Each lifting fan of a small aircraft tilts inside a box-like cage. The same part closes the cage at top and bottom.

1. Datum: the cage's centre, with X level, in the upright plane of the fan's tilt axis, which slopes 6° to it.
2. Four upright walls, 3.2 mm thick, stand with their mid-planes 81 mm from the centre, at 45° to X. Each has three tabs, 12.5 mm long at 26 mm pitch and 3.2 mm high.
3. Two bearing columns stand on the X axis. Each takes 3 mm screws at X = ±81 mm, Y = -13, 0 and 13 mm.
4. The tilting fan needs a clear opening of 140 mm.
5. Frame tubes run parallel to two of the walls. Their near sides are 90 mm from the centre. The clamps that hold the walls to them lap the ring's inner face, and beside its edge they come to 86.3 mm from the centre.
6. The fan pulls with 39 N, shared by the two columns.
7. Keep it light. Eight a year.

Everything that meets this part does so in a flat plane, so it is a flat ring, laser-cut from 3.2 mm light plywood. The sheet's thickness equals the tabs' height, so they end flush.

The opening is 146 mm, 3 mm more than the fan needs all round. The outside is a 183 mm circle with four flats 172 mm apart. The flats keep it 4 mm from the frame tubes and 0.3 mm from their clamps, and the full circle stays at the corners, where the bearing columns need wood round their screws.

Twelve slots of 12.7 x 3.4 mm take the walls' tabs with 0.2 mm of play. They set the cage square without a jig. Outside each slot about 3 mm of wood remains. Six 3.4 mm holes pass the column screws.

The pattern is symmetrical, so one drawing serves top and bottom.

The model, in CadQuery:

```python
"""Cage ring. z = 0 is its underside, which lies 48.2 mm below the cage's centre (bottom ring) or 45 mm above it (top ring)."""

import cadquery as cq

CLEAR_D = 3.4
PLY = 3.2
SLOT_PLAY = 0.2
RING_D, RING_FLATS, RING_BORE = 183, 172, 146
WALL_R = 81
TAB_W, TAB_PITCH = 12.5, 26
TRUNNION_R = 81
TRUNNION_PITCH = 13


def trunnion_screws(end):
    """The three screws of the bearing column at +X (1) or -X (-1)."""
    return [(end * TRUNNION_R, k * TRUNNION_PITCH) for k in (-1, 0, 1)]


def cage_ring():
    """A cage ring, with the bearing columns on the X axis."""
    slot_t, slot_w = PLY + SLOT_PLAY, TAB_W + SLOT_PLAY
    flats = cq.Workplane("XY").rect(RING_FLATS, RING_FLATS).extrude(PLY)
    return (
        cq.Workplane("XY")
        .circle(RING_D / 2)
        .circle(RING_BORE / 2)
        .extrude(PLY)
        .intersect(flats)
        # tab slots, three along each flat
        .faces(">Z")
        .workplane(origin=(0, 0, PLY))
        .rarray(2 * WALL_R, TAB_PITCH, 2, 3)
        .rect(slot_t, slot_w)
        .cutThruAll()
        .faces(">Z")
        .workplane(origin=(0, 0, PLY))
        .rarray(TAB_PITCH, 2 * WALL_R, 3, 2)
        .rect(slot_w, slot_t)
        .cutThruAll()
        # the flats lie between the axes
        .rotate((0, 0, 0), (0, 0, 1), 45)
        .faces(">Z")
        .workplane(origin=(0, 0, PLY))
        .pushPoints(trunnion_screws(1) + trunnion_screws(-1))
        .hole(CLEAR_D)
    )


result = cage_ring()
```
